An air cylinder lifts a dispensing head by 50 mm, and this block joins the two. Take the middle of its underside as datum. Two 14 mm guide rods end flush with the underside, 37 mm left and right. The cylinder's coupling comes down the middle: a 15 mm neck on a 20 mm head, 4.8 high, which must float 0.5 mm sideways. An 8 mm plate carrying the head closes the underside, with M5 clearance holes at 20 mm left and right, 10 mm front and back. The cylinder pulls up with 138 N, or 415 N in a fault. In another fault the head loads the rods with 88 N m, tipping backward. With the head up, the rods' bearings start 66 mm above the datum, and a finger needs 25 mm there. We make 60 a year.

The rods must stand parallel, so I mill the block from 6061-T6 flat bar and bore both 14.03 mm seats in one set-up.

It is 36 mm high. That grips the rods over 36 mm and still leaves 30 mm for a finger. In the fault each rod brings 44 N m, a couple of about 1.8 kN over two thirds of the seat.

The coupling's head sits in a 21 x 5 mm counterbore from below, under a 16 mm hole for the neck. That gives 0.5 mm of sideways float and 0.2 mm of height in all. The shoulder takes the pull: 415 N on 113 mm² is 3.7 MPa.

An M8 set screw from the front locks each rod, in the 9 mm of wall that a depth of 32 leaves. Four M5 threads in the underside hold the head's plate.

The model, in build123d:

```python
"""Carriage."""

import math
from build123d import *

UP, DOWN = (0, 0, 1), (0, 0, -1)
FRONT = (0, -1, 0)
ABOVE = (Align.CENTER, Align.CENTER, Align.MIN)
BELOW = (Align.CENTER, Align.CENTER, Align.MAX)
BOTH = (-1, 1)
PITCH = {2: 0.4, 3: 0.5, 4: 0.7, 5: 0.8, 6: 1, 8: 1.25, 10: 1.5, 12: 1.75}
LEAD = 0.5  # lead-in chamfer
DRILL_RISE = 0.5 / math.tan(math.radians(59))  # a drill's point, for each millimetre of diameter
GUIDE_X = 37
GUIDE_D = 14
CARRIAGE_W = 110
CARRIAGE_D = 32
CARRIAGE_H = 36
CARRIAGE_SET_Z = 28
COUPLING_D = 15
COUPLING_HEAD_D = 20
COUPLING_HEAD = 5
ARM_SCREWS = [(i * 20, j * 10) for i in BOTH for j in BOTH]


def at(point, way=UP, x=None):
    """The place at a point with its z along way."""
    return Plane(point, x_dir=x, z_dir=way).location


def on(way, *points):
    """Places on a face that looks along way."""
    return Locations(*[at(p, way) for p in points])


def section(*corners):
    """Half section of a turned piece, from corners (diameter, z) or (diameter, z, chamfer)."""
    spots, points = [Vector(c[0] / 2, c[1]) for c in corners], []
    for k, corner in enumerate(corners):
        here, near = spots[k], (spots[k - 1], spots[(k + 1) % len(spots)])
        points += [here + (p - here).normalized() * corner[2] for p in near] if len(corner) > 2 else [here]
    return Plane.XZ * Face(Wire.make_polygon(points))


def core(d, pitch=None):
    """Tap drill."""
    return round(d - (pitch or PITCH[d]) + 0.001, 1)


def hole(d, depth):
    Cylinder(d / 2, depth, align=BELOW, mode=Mode.SUBTRACT)


def drilled(d, depth):
    """A blind hole that ends in the drill's point."""
    add(Solid.revolve(section((0, 0), (d, 0), (d, -depth), (0, -depth - d * DRILL_RISE)), 360, Axis.Z), mode=Mode.SUBTRACT)


def tapped(d, depth, pitch=None):
    """A blind thread, drilled deeper for the tap's lead."""
    drilled(core(d, pitch), depth + 2.5 * (pitch or PITCH[d]))
    hole(d, depth)


def bore(d, depth, lead=LEAD):
    """A hole with a chamfered mouth."""
    hole(d, depth)
    Cone(d / 2, d / 2 + lead, lead, align=BELOW, mode=Mode.SUBTRACT)


with BuildPart() as carriage:
    Box(CARRIAGE_W, CARRIAGE_D, CARRIAGE_H, align=ABOVE)
    chamfer(carriage.edges().filter_by(Axis.Z), 2)
    with on(DOWN, *[(i * GUIDE_X, 0, 0) for i in BOTH]):
        bore(GUIDE_D + 0.03, CARRIAGE_H)
    with on(DOWN, (0, 0, 0)):
        hole(COUPLING_D + 1, CARRIAGE_H)
        bore(COUPLING_HEAD_D + 1, COUPLING_HEAD)
    with on(DOWN, *[(x, y, 0) for x, y in ARM_SCREWS]):
        tapped(5, 10)
    with on(FRONT, *[(i * GUIDE_X, -CARRIAGE_D / 2, CARRIAGE_SET_Z) for i in BOTH]):
        hole(8, CARRIAGE_D / 2)

result = carriage.part
```
